- Holds the free rear end of a curved plastic panel that shields a forklift driver's seat.
- Datum: u = 0 is the upright edge of a steel guard post, with u running along the panel away from it. z is height above the floor.
- The panel is 5 mm thick and bends at about R 980. Its back passes within 3 mm of a straight line along u.
- Two push-in trim rivets, 6.5 mm in the shank, come through the panel at u = 20.4, z = 950 and u = 79, z = 690.
- The panel's top edge falls from about z = 990 at the post to 906 at u = 94. The support must not show above it.
- A knee may lean on the panel with 100 N.
- Indoors; 150 a year.

The panel needs two fixing points and a hidden support, so one flat plate standing on the post's edge is enough. It is laser-cut from 3 mm S235 and welded along that edge.

- **Outline:** it reaches 94 mm from the post, 15 mm past the farther rivet. The top slopes from z = 984 to 898 and stays about 7 mm below the panel's edge.
- **Flat, not rolled:** over 94 mm the panel bows only about 1 mm from a straight line, and the rivets bridge that.
- **Holes:** 6.8 mm, so the 6.5 mm rivets push through and spread behind the plate.
- **Strength:** at worst the whole 100 N presses on the lower free corner, 94 mm from the weld. Spread at 45°, it bends only the lowest 94 mm of the 314 mm welded edge. With a section modulus of 141 mm³ that is 67 MPa, under a third of the 235 MPa at which S235 yields.

The part in CadQuery (millimetres):

```python
"""Wing stay."""

import cadquery as cq


def make_wing_stay():
    # Stands on the guard post's edge and takes the panel's two rivets
    spots = [(79.0, 690), (20.4, 950)]
    return (
        cq.Workplane("XZ", origin=(0, 1.5, 0))
        .polyline([(-0.12, 670), (94, 670), (94, 898), (-0.12, 984)])
        .close()
        .extrude(3)
        .edges("|Y and >X")
        .fillet(6)
        .cut(
            cq.Workplane("XZ", origin=(0, 1.5, 0))
            .pushPoints(spots)
            .circle(6.8 / 2)
            .extrude(3)
        )
    )


result = make_wing_stay()
```
